- One of four supports that hold a robot's upper deck over its base plate.
- The plates' facing surfaces are 112 mm apart. The base plate is 6 mm thick and the deck 4 mm; each has a 6.6 mm hole on the support's axis, for an M6 × 16 screw driven from outside.
- Four guide shafts for the wheel carriers, also 112 mm long, are screwed between the same two plates.
- A person pushing the robot's head puts up to 300 N along one support, in tension or compression, and about 15 N across it.
- From the axis of a front support, a circuit board's edge is 11 mm away on one side and a sliding wheel carrier 12 mm away on the other.
- Room air, no splash.
- 800 a year, all alike.

The support is a round bar with a thread in each end. At 800 a year that is quick lathe work, so I choose free-cutting steel and keep the bright bar's own surface as the outside.

The diameter is 16 mm. It leaves 3 mm to the board and 4 mm to the moving carrier, and gives each plate a broad, square seat round its 6.6 mm hole. Strength does not decide: 300 N on the 173 mm² round the thread is 1.7 MPa.

The length is 112 mm, faced at both ends, because the four posts and the four guide shafts together set the deck level, and a post of another length would strain the deck. Each end has 14 mm of M6 thread. An M6 × 16 screw enters 10 mm through the base plate and 12 mm through the deck, so neither bottoms. The ends have 0.5 mm chamfers, and zinc plating protects the bar.

The model, in CadQuery:

```python
"""Deck post."""

import math
import cadquery as cq

WALL = 3  # a flange of the robot's skin, which lies on the base plate and ends at BAND_TOP
BAND_TOP = 74
PLATE_TOP = BAND_TOP - WALL
DECK_LOW = 183
POST_D = 16


def tan(angle):
    return math.tan(math.radians(angle))


def blind_hole(d, depth):
    """A drilled hole with its point, running down from z = 0."""
    return (
        cq.Workplane("XZ")
        .polyline([(0, 0), (d / 2, 0), (d / 2, -depth), (0, -depth - d / 2 / tan(59))])
        .close()
        .revolve(360, (0, 0, 0), (0, 1, 0))
    )


def tapped_hole(d, pitch, thread):
    """A blind tapped hole, drilled three pitches deeper than its thread."""
    drilled = blind_hole(round(d - pitch, 1), thread + 3 * pitch)
    return drilled.union(cq.Workplane("XY").circle(d / 2).extrude(-thread))


LEAD_IN = 0.5  # chamfer on the bar's ends
POST_THREAD = 14


def rod(d, length, end=LEAD_IN):
    return cq.Workplane("XY").circle(d / 2).extrude(length).faces("<Z or >Z").edges().chamfer(end)


def make_deck_post():
    length = DECK_LOW - PLATE_TOP
    hole = tapped_hole(6, 1, POST_THREAD)
    return (
        rod(POST_D, length)
        .cut(hole.rotate((0, 0, 0), (1, 0, 0), 180))
        .cut(hole.translate((0, 0, length)))
    )


result = make_deck_post()
```
